This finger carries one jaw of a pneumatic gripper and slides 6.05 mm outward in an aluminium body. Make 4,000 a year. Datum: the underside, below the jaw pad's inner end; x outward, z up. The gripper's axis is at x -11, with a mirrored finger beyond it.

- Body: T-slot 18.5 wide and 9.05 high, then 10.05 wide up to z 14.5.
- Jaw: pad at z 17.5, sides 10 h9, keyway 4 H9 x 2 at x 12, M5 at x 5 and 19, 10 deep.
- Cam: a 45 degree T-rib, 11 wide and 3 thick on a 4 web. Its outer face passes x -1, z 6.5 when closed. It rises 6.26 to open the finger and pulls it back. It is fitted from above with the finger 8.7 out.
- Cover: underside at z 13.2, inward of x -0.6.
- Cam thrust: up to 1,180 N up, 1,090 N down.
- Grip: 367 N, 30 above the pad.
- Greased, some dust.

The rib and the slot both rub under load, so the finger is 16MnCr5: milled from flat bar, carburised, ground on the guide faces and phosphated.

An oblique T-recess, 11.6 mm wide and 3.15 mm deep, takes the rib. Two lips 3 mm thick, 5.8 mm apart, pull the finger back. It is milled to size before hardening, so the rib has 0.15 mm of play. At full opening the lips still bear on about 19 mm²: 1,090 / cos 45° / 19 = 81 MPa.

The grip acts far above the slot, so the flange runs on 10 mm inward to lengthen the guide. The neck runs on too, but only 5.5 mm and up to z 12.8. That clears the cover by 0.4 mm and lets the rib drop past it at assembly.

Neck and flange are 0.03 mm under 10 and 9 mm, which leaves 0.08 mm of play in the slot and keeps the neck within h9.

The part in build123d (millimetres):

```python
"""Finger. Origin: at the underside, below the inner end of the jaw pad."""

from math import cos, radians, sin, tan
from build123d import *

edge = 0.3  # usual lead-in and edge break
drill_point = 140
finger_x, finger_l, finger_z, finger_h = 11, 24, 37.5, 17.5  # closed
neck_w, flange_w, flange_t = 10, 18, 9  # neck h9
guide_play = 0.03
pad_edge = 0.2  # small edge break
key_w, key_depth = 4, 2  # H9 keyway for the jaw's tenon
key_room = 0.02  # keeps it within H9 under the phosphate
jaw_thread, jaw_pitch = 5, 14  # M5
jaw_thread_depth, jaw_core, jaw_core_depth = 11.2, 4.2, 12.5  # for screws 10 deep
nose_l, nose_chamfer = 10, 0.5  # the flange runs on under the cover
step_l, step_h, step_lead = 5.5, 12.8, 1  # and so does the neck, short enough for a rib to drop past it onto the lips
wedge_angle = 45  # from the axis
head_h = 6.7
head_z = 37.3
head_top = 20
rib_w = 11
rib_t = 3
rib_gap = 0.3  # to each side of the rib, in the hook
lip_t, lip_gap, wedge_play = 3, 5.8, 0.15  # the finger's hook, milled to size before hardening
keyway_w = key_w + key_room
hook_w, hook_t = rib_w + 2 * rib_gap, rib_t + wedge_play
jaw_holes = [finger_l / 2 + s * jaw_pitch / 2 for s in (-1, 1)]
DOWN = (Align.CENTER, Align.CENTER, Align.MAX)


def wedge_plane(x, z):
    """A rib's outer face through (x, z): its X runs down the slope, its Z points out of the cam."""
    a = radians(wedge_angle)
    return Plane((x, 0, z), x_dir=(sin(a), 0, -cos(a)), z_dir=(cos(a), 0, sin(a)))


finger_wedge = wedge_plane(head_top / 2 - finger_x, head_z + head_h - finger_z)


def half_section(points):
    """A closed profile of (radius, z), to revolve about Z."""
    with BuildSketch(Plane.XZ) as section:
        with BuildLine():
            Polyline(*points, close=True)
        make_face()
    return section.sketch


def tapped_hole(thread, depth, core, core_depth, mouth=None, pointed=True):
    """The room of a countersunk tapped hole that enters at z = 0 and runs to -Z."""
    mouth = mouth or thread + 2 * edge
    tip = core / 2 / tan(radians(drill_point / 2)) if pointed else 0
    with BuildPart() as hole:
        revolve(half_section([(0, 0), (mouth / 2, 0), (thread / 2, (thread - mouth) / 2), (thread / 2, -depth),
                              (core / 2, -depth), (core / 2, -core_depth), (0, -core_depth - tip)]), Axis.Z)
    return hole.part


neck, flange = neck_w - guide_play, flange_t - guide_play
pull_face = finger_wedge.offset(-rib_t)  # closed, the rib lies against the lips
jaw_tool = tapped_hole(jaw_thread, jaw_thread_depth, jaw_core, jaw_core_depth)
with BuildPart() as finger:
    # Flange, with a lead-in at its nose
    with Locations((-nose_l, 0, flange_t / 2)):
        Box(nose_l + finger_l, flange_w, flange, align=(Align.MIN, Align.CENTER, Align.CENTER))
    chamfer(finger.edges().filter_by(Axis.X), edge)
    with BuildSketch():
        with Locations((-nose_l, flange_w / 2), (-nose_l, -flange_w / 2)):
            RegularPolygon(nose_chamfer, 4)
    extrude(amount=flange_t, mode=Mode.SUBTRACT)
    # Neck, stepped down under the cover, with a lead-in for the rib, and keyway
    with Locations((0, 0, flange_t / 2)):
        Box(finger_l, neck, finger_h - flange_t / 2, align=(Align.MIN, Align.CENTER, Align.MIN))
        Box(step_l, neck, step_h - flange_t / 2, align=(Align.MAX, Align.CENTER, Align.MIN))
    chamfer(finger.edges().filter_by(Axis.Z).filter_by_position(Axis.X, -step_l - edge, edge - step_l), nose_chamfer)
    with BuildSketch(Plane.XZ):
        with Locations((-step_l, step_h)):
            RegularPolygon(step_lead, 4)
    extrude(amount=neck_w, both=True, mode=Mode.SUBTRACT)
    with Locations((finger_l / 2, 0, finger_h)):
        Box(keyway_w, flange_w, key_depth, align=DOWN, mode=Mode.SUBTRACT)
    chamfer(finger.edges().group_by(Axis.Z)[-1], pad_edge)
    # Jaw threads
    with Locations(*[(x, 0, finger_h) for x in jaw_holes]):
        add(jaw_tool, mode=Mode.SUBTRACT)
    # Oblique T-recess for the cam's rib
    split(bisect_by=pull_face.offset(-lip_t), keep=Keep.TOP)
    with BuildSketch(Plane(pull_face.origin, x_dir=pull_face.y_dir, z_dir=pull_face.x_dir)):
        Rectangle(hook_w, hook_t, align=(Align.CENTER, Align.MIN))
        Rectangle(lip_gap, 2 * lip_t, align=(Align.CENTER, Align.MAX))
    extrude(amount=finger_l, both=True, mode=Mode.SUBTRACT)

result = finger.part
```
